- Needed: 40,000 a year, two in each pipette.
- Job: show one digit of the set volume, and step the next ring by one digit when it passes from 9 to 0.
- Datum: the ring's underside and axis. Rings stack at 7.1 mm.
- It turns freely on a 9.7 mm sleeve.
- Two pinions on an axis 9.8 mm away, 26° from the rear, counterclockwise seen from above: module 0.7, eight teeth, 3.5 mm tip radius. The lower one, which drives this ring, reaches from −2.0 to +1.0 mm. The upper one, which this ring drives, starts at +5.1 mm; four of its teeth run the full height, the other four begin at +6.25 mm.
- A carry is a quarter turn of the pinion. Between carries the pinion must be locked.
- Side walls stand 8.8 mm from the axis; digits are read from the front.
- A slip clutch ahead of the counter limits the torque to about 60 N·mm.
- Steam at 121 °C now and then.

I stack four functions in 7.0 mm of height, which leaves 0.1 mm to the next ring. At the foot is a 1.2 mm gear with 20 teeth of module 0.7: two pinion teeth turn it by 2/20, or 36°, one digit. Above it comes a 3.8 mm drum, 17 mm across, 0.3 mm clear of the walls. It has ten ticks along its upper edge and a smooth band for numerals.

Then comes a 0.9 mm locking disc. The pinion's long teeth ride on it and cannot turn, except at one notch 18° wide. Two carry teeth stand at the notch and give the pinion its quarter turn.

The bore has 0.2 mm of play on the sleeve and widens upward with draft. If the counter jams, 60 N·mm at 7 mm radius is 8.6 N on a tooth. The gear's teeth have 1.0 mm of engaged face, which makes about 38 MPa by the Lewis formula; a carry tooth meets the pinion's short teeth over only 0.75 mm, which makes about 51 MPa. PP-GF30, with about 80 MPa at room temperature, bears that. At 40,000 a year a two-plate mould, parted under the drum, suits it.

The part in CadQuery (millimetres):

```python
"""Digit ring."""

from math import acos, cos, pi, radians, sin, tan
import cadquery as cq

DRAFT = 0.6
MODULE = 0.7
RING_TEETH = 20
BACKLASH = 0.07
RING_TIP_R = 7.5
DRUM_D, GEAR_H, DRUM_H, LOCK_H, CARRY_H, RING_GAP = 17, 1.2, 3.8, 0.9, 1.1, 0.1
RING_STEP = GEAR_H + DRUM_H + LOCK_H + CARRY_H + RING_GAP
DIGIT = 36
TICK_W = 0.3
DIGIT_TICK_L = 1.2
PINION_ANGLE = 26
QUILL_D = 9.7
RING_TURN = PINION_ANGLE + DIGIT / 2  # turn at which the ring shows 0: a tick then faces the front, -X


def polar(r, angle):
    return r * cos(radians(angle)), r * sin(radians(angle))


def gear(z, teeth, tip_r, angles):
    """Outline at height z with involute teeth at the given angles, root circle between them."""
    base = MODULE * teeth / 2 * cos(radians(20))
    root = MODULE * (teeth / 2 - 1.25)
    middle = (base + tip_r) / 2

    def flank(r, side, angle):
        roll = acos(min(base / r, 1))
        half = (pi / 2 - BACKLASH / MODULE) / teeth + tan(radians(20)) - radians(20) - tan(roll) + roll
        return polar(r, angle + side * half * 180 / pi)

    outline = cq.Workplane("XY", origin=(0, 0, z)).moveTo(*flank(root, -1, angles[0]))
    for angle, following in zip(angles, angles[1:] + [angles[0] + 360]):
        outline = (
            outline.lineTo(*flank(base, -1, angle))
            .threePointArc(flank(middle, -1, angle), flank(tip_r, -1, angle))
            .threePointArc(polar(tip_r, angle), flank(tip_r, 1, angle))
            .threePointArc(flank(middle, 1, angle), flank(base, 1, angle))
            .lineTo(*flank(root, 1, angle))
            .threePointArc(polar(root, (angle + following) / 2), flank(root, -1, following))
        )
    return outline.close()


bore = QUILL_D + 0.2
half = 180 / RING_TEETH
drum_top = GEAR_H + DRUM_H
lock_r = RING_TIP_R + 0.02

ring_gear = gear(0, RING_TEETH, RING_TIP_R, [half + 2 * half * i for i in range(RING_TEETH)]).extrude(GEAR_H)
drum = cq.Workplane("XY", origin=(0, 0, GEAR_H)).circle(DRUM_D / 2).extrude(DRUM_H, taper=DRAFT)
ticks = (
    cq.Workplane("XY", origin=(0, 0, drum_top))
    .polarArray(DRUM_D / 2, 180 - RING_TURN, 360, 360 // DIGIT)
    .rect(0.5, TICK_W)
    .extrude(-DIGIT_TICK_L)
)
lock = (
    cq.Workplane("XY", origin=(0, 0, drum_top))
    .lineTo(*polar(lock_r, half))
    .threePointArc((-lock_r, 0), polar(lock_r, -half))
    .close()
    .extrude(LOCK_H)
)
carry = gear(drum_top, RING_TEETH, RING_TIP_R, [-half, half]).extrude(LOCK_H + CARRY_H)
quill_bore = cq.Workplane("XY").circle(bore / 2).extrude(RING_STEP, taper=-DRAFT)

result = ring_gear.union(drum).cut(ticks).union(lock).union(carry).cut(quill_bore)
```
